Between a ward robot's waist and chest there is a joint to hide. Design the belt that covers it, 60 a year.

Take the waist's flat top as height zero. Before its edge is rounded by 6 mm, it measures about 332 x 235 mm, with a crease in the middle of front and back, and the waist widens to about 340 x 240 mm at 30 mm below. Four M4 screws at 260 x 44 mm pass through belt and waist into a plate. Posts, feet and screw heads fill 210 x 110 mm in the middle and come up through both.

Chest and back end 4 mm above zero, with an outline of about 306 x 258 mm. They come off for service, so the belt must not touch them, and the screws should be out of sight. The belt carries no load beyond a knock or a wipe with disinfectant.

The belt is a shallow tray turned upside down, which suits vacuum forming: 3 mm ABS over a cheap raised tool, then routed and painted.

Its top lies on the waist and is 3 mm thick, which leaves 1 mm below the chest. The outline is an oval of 348 x 300 mm at the lower edge. It stands out about 12 mm or more round the trunk, so the joint reads as a deliberate ledge and small errors between the shells do not show.

The skirt hangs 30 mm below the waist's top, just outside it at the flanks. It has 3° of draft to leave the tool, and an 8 mm radius along the top edge. The 228 x 130 mm opening passes the posts and feet. All four screw holes lie inside the trunk's outline, so the chest and back hide them.

The part in FreeCAD (millimetres):

```python
"""Belt. Heights count from the robot's floor: the waist's top, the brief's zero, lies at z = 598."""

import math
import FreeCAD as App
import Part
from FreeCAD import Vector

WALL = 3
CLEAR = {3: 3.4, 4: 4.5, 5: 5.5, 6: 6.6, 8: 8.4, 10: 10.5}  # screw: its clearance hole
WAIST_TOP = 598
BELT_A, BELT_B, BELT_BOTTOM, BELT_EDGE, BELT_DRAFT, BELT_FULL = 174, 150, 568, 8, 3, 2.3
WAIST_OPENING = (228, 130, 20)
BELT_SCREWS = (260, 44)
Y = Vector(0, 1, 0)
Z = Vector(0, 0, 1)


def tan(angle):
    return math.tan(math.radians(angle))


def spline(points, start, end):
    """A smooth cubic through the points, one unit of parameter apart, with exactly these derivatives at its ends."""
    last = len(points) - 1
    slopes = [start] + [Vector(0, 0, 0)] * (last - 1) + [end]
    for _ in range(60):
        for i in range(1, last):
            slopes[i] = ((points[i + 1] - points[i - 1]) * 3 - slopes[i - 1] - slopes[i + 1]) * 0.25
    poles = [points[0], points[0] + start * (1 / 3)]
    poles += [points[i] * 2 - points[i + 1] + (slopes[i] * 2 + slopes[i + 1]) * (1 / 3) for i in range(1, last)]
    poles += [points[last] - end * (1 / 3), points[last]]
    curve = Part.BSplineCurve()
    curve.buildFromPolesMultsKnots(poles, [4] + [1] * (last - 1) + [4], [float(i) for i in range(last + 1)], False, 3)
    return curve


def oval(z, a, b, full, inset=0.0):
    """A level outline, fuller than an ellipse."""
    def point(angle):
        c, s = math.cos(math.radians(angle)), math.sin(math.radians(angle))
        r = (abs(c / a) ** full + abs(s / b) ** full) ** (-1 / full)
        return Vector(r * c, r * s, z)
    points = [point(k) + Z.cross((point(k + 0.5) - point(k - 0.5)).normalize()) * inset for k in range(0, 181, 4)]
    ahead = Y * (points[1] - points[0]).Length
    half = spline(points, ahead, ahead * -1).toShape()
    return Part.Wire([half, half.rotated(Vector(0, 0, 0), Z, 180)])


def belt_body(wall, below=0):
    top = WAIST_TOP + WALL - wall
    outlines = [oval(z, BELT_A, BELT_B, BELT_FULL, wall + (z - BELT_BOTTOM) * tan(BELT_DRAFT))
                for z in (BELT_BOTTOM - below, top)]
    body = Part.makeLoft(outlines, True, True)
    return body.makeFillet(BELT_EDGE - wall, [e for e in body.Edges if e.CenterOfMass.z > top - 0.01])


def waist_openings():
    length, width, radius = WAIST_OPENING
    bottom, height = WAIST_TOP - 2 * WALL, 4 * WALL
    opening = Part.makeBox(length, width, height, Vector(-length / 2, -width / 2, bottom))
    opening = opening.makeFillet(radius, [e for e in opening.Edges if e.BoundBox.ZLength > height / 2])
    screws = [Part.makeCylinder(CLEAR[4] / 2, height, Vector(x * BELT_SCREWS[0] / 2, y * BELT_SCREWS[1] / 2, bottom))
              for x in (-1, 1) for y in (-1, 1)]
    return [opening] + screws


belt = belt_body(0).cut(belt_body(WALL, 1))
for opening in waist_openings():
    belt = belt.cut(opening)

result = belt
Part.show(result)
```
